A radio receiver of 24 x 6 x 16 mm needs a pocket under the left arm of a small camera quadcopter, where two ducts leave 12.7 mm between them at the narrowest. The arm's flat underside has two slots, 3.5 x 2 mm, centred 5 mm either side of its centre line at the pocket's middle; the receiver's 1.6 mm lead leaves its inboard end 9 mm above its base, and its aerial rises from the top through the arm. It bears only the receiver's 3 g in knocks and landings, sees up to 70 °C in a parked car, and is needed 100 times a year.

With so little load, the pocket only has to enclose the receiver and stay narrow. It is an ABS print, standing on its floor with the open end up, and needs no supports.

The inside is 24.4 x 6.4 mm, 0.2 mm of play a side. Walls and floor are 1.3 mm, which makes it 27 x 9 x 17.5 mm and leaves 1.8 mm to each duct. The deck closes the top, so there is no lid: a cable tie through the two slots passes under the floor and draws the pocket up against the arm. The 9 mm width matches those slots, so the tie runs straight down the walls.

A 4 mm slot in the inboard end is open to the top, so the receiver drops in with its lead attached. The mouth is chamfered 0.5 mm.

The model, in build123d:

```python
"""Receiver holder."""

from build123d import *

UP = (Align.CENTER, Align.CENTER, Align.MIN)
FIT = 0.2  # play round the receiver, a side
WALL = 1.3  # two beads
LEAD_IN = 0.5
RECEIVER_L = 24
RECEIVER_W = 6
RECEIVER_H = 16
RECEIVER_LEAD_Z = 9
POCKET_L, POCKET_W, POCKET_H = RECEIVER_L + 2 * (FIT + WALL), RECEIVER_W + 2 * (FIT + WALL), RECEIVER_H + FIT + WALL

with BuildPart() as holder:
    with BuildSketch():
        RectangleRounded(POCKET_L, POCKET_W, 1)
    extrude(amount=POCKET_H)
    with Locations((0, 0, WALL)):
        Box(RECEIVER_L + 2 * FIT, RECEIVER_W + 2 * FIT, POCKET_H, align=UP, mode=Mode.SUBTRACT)
    chamfer(holder.faces().sort_by(Axis.Z)[-1].inner_wires()[0].edges(), LEAD_IN)
    with Locations((-POCKET_L / 2, 0, WALL + RECEIVER_LEAD_Z - 3)):  # slot for the lead
        Box(4 * WALL, RECEIVER_W - 2, POCKET_H, align=UP, mode=Mode.SUBTRACT)

result = holder.part
```
